All lines to a robot arm end at one plate that closes a window, 164 x 108 mm, in its cast base. From the window's centre, the base has six M5 threads at 0 and ±94 mm across and ±66 mm up, outside a sealing ring 176 x 120 mm. From outside the plate takes a 40-pole housing (body 78 x 33 mm, four M4 on 103 x 32 mm) and three round inlets with 20, 16 and 14 mm threads; inside hang an earth bar (84 mm long, two M4 74 mm apart), an earth lug on M5 and a cable bracket that has two M5 threads of its own, 20 mm apart. Coolant splashes the outside, people tug at the plugs, and 1,000 plates are required each year.

This is a flat plate full of holes, and a laser cuts outline and openings in one go without a tool to pay for.

I take S355, 5 mm thick. The thickness serves twice: it keeps the plate flat on the seal between screws up to 132 mm apart, and it lets the M4 and M5 threads be cut straight into the plate, so those screws need no nuts. At 204 x 148 mm the edge lies 8 mm outside the fixing screws.

The big housing goes in the middle, in an 82 x 35 mm opening, with the round inlets in three corners so that a hand gets round each plug. The earth lug takes the fourth corner. The earth bar fits along one long side of the housing, between two inlets, and the cable bracket on the other side. Powder coating keeps coolant off the steel. The threads are plugged for it, and on the inside a spot 14 mm across round the earth thread stays bare, or the lug would sit on an insulator.

The round holes are 20.4, 16.4 and 14.4 mm, 0.4 mm wider than the threads that go through them. 0.08 mm of powder a side takes 0.16 mm off, which leaves 0.24 mm of play; in holes just the size of the threads the inlets wouldn't go in. The bracket's two screws come through from the wet side, within the sealing ring, and their 5.5 mm holes alone would let coolant in: each has a sealing washer, 1 mm thick, under its head. These screws are M5 x 12, so that past washer and plate 6 mm is left for the bracket's thread. The seven screws in the plate's own threads, which also go right through, get thread sealant; at the earth lug it stays off the bare spot.

The part in CadQuery (millimetres):

```python
"""Connector panel. The origin is the window's centre, on the face that meets the base; z points outward, and y down."""

import cadquery as cq

CLEAR = {3: 3.4, 4: 4.5, 5: 5.5, 6: 6.6, 8: 9, 10: 11, 12: 13.5, 16: 17.5}  # ISO 273
STRIP = 5  # S355 plate


def grid(xs, ys):
    return [(x, y) for x in xs for y in ys]


PANEL, PANEL_T = (204, 148), STRIP
BASE_PANEL_TAPS = grid((-94, 0, 94), (-66, 66))
CLIP_REACH = 22
PANEL_PORTS = {"motor": (0, 0), "data": (-62, -37), "signal": (-62, 37), "air": (62, -37), "earth": (62, 30)}
PANEL_HOLES = {"data": 20.4, "signal": 16.4, "air": 14.4}  # 0.4 over the inlets' threads, of which powder takes 0.16
INLET_SCREWS = (103, 32)
PANEL_CUTOUT = (82, 35)
PANEL_BRACKET = (CLIP_REACH, 28)
EARTH_BAR_Y = -36
EARTH_BAR_HOLES = [(-37, 0), (37, 0)]

PANEL_SOCKET_TAPS = grid(*[(-span / 2, span / 2) for span in INLET_SCREWS])
PANEL_BAR_TAPS = [(x, EARTH_BAR_Y) for x, _ in EARTH_BAR_HOLES]
PANEL_BRACKET_HOLES = [(PANEL_BRACKET[0] + dx, PANEL_BRACKET[1]) for dx in (-10, 10)]  # screwed from the wet side, with a sealing washer under each head

cutout = cq.Workplane("XY").rect(*PANEL_CUTOUT).extrude(PANEL_T).edges("|Z").fillet(3)

panel = (
    cq.Workplane("XY")
    .rect(*PANEL)
    .extrude(PANEL_T)
    .edges("|Z")
    .fillet(8)
    .cut(cutout)
    .faces(">Z")
    .workplane(origin=(0, 0, PANEL_T))
    .pushPoints(BASE_PANEL_TAPS + PANEL_BRACKET_HOLES)
    .hole(CLEAR[5])
    .pushPoints(PANEL_SOCKET_TAPS + PANEL_BAR_TAPS)
    .hole(4)
    .pushPoints([PANEL_PORTS["earth"]])
    .hole(5)
)
for port, d in PANEL_HOLES.items():
    panel = panel.pushPoints([PANEL_PORTS[port]]).hole(d)

result = panel
```
